Four equal links carry the brush deck of a floor-scrubbing robot, two on each side, so that it rises and sinks without tilting. Each joins two level 7.94 mm pins, 85 mm apart, through bought flanged polymer bushes of 8 mm bore, 10 mm outside diameter and 15 mm flange. The second link of a pair runs parallel, its pins 30 mm higher, and the links swing up to 17° from level. If the deck strikes an edge on the floor squarely at the drive's full push, one link takes about 420 N along its length. The links work in spray and detergent, and 6,000 are needed a year.

The load runs straight along the part, so a flat bar with two holes does the job. I laser-cut it from stainless sheet, which needs no tool and stands the spray.

The bar is 20 mm wide with fully rounded ends. That leaves 5 mm round each 10 mm bush hole, supports the whole 15 mm flange, and clears the parallel link, which comes no nearer than about 29 mm between centre lines.

Strength doesn't set the thickness. Beside a hole the section is 10 × 4.76 mm, and 420 N gives only 9 MPa. The bushes set it: with 4.76 mm of length on an 8 mm pin they see 11 MPa, and thinner sheet would raise that and let the link rock on its pins. The holes are reamed after cutting, because a press-fitted bush needs a truer bore than the laser leaves.

CAD program (OpenSCAD, mm):

```openscad
// Link.

$fn = 96;

LINK_L = 85;
LINK_T = 4.76;
LINK_W = 20;
BUSH_D = 10;
eps = 0.01;

// An oblong with its round ends centred on the two bushes.
module panel() {
    hull()
        for (x = [0, LINK_L])
            translate([x, 0])
                circle(d = LINK_W);
}

module holes() {
    for (x = [0, LINK_L])
        translate([x, 0, -eps])
            cylinder(d = BUSH_D, h = LINK_T + 2 * eps);
}

difference() {
    linear_extrude(LINK_T)
        panel();
    holes();
}
```
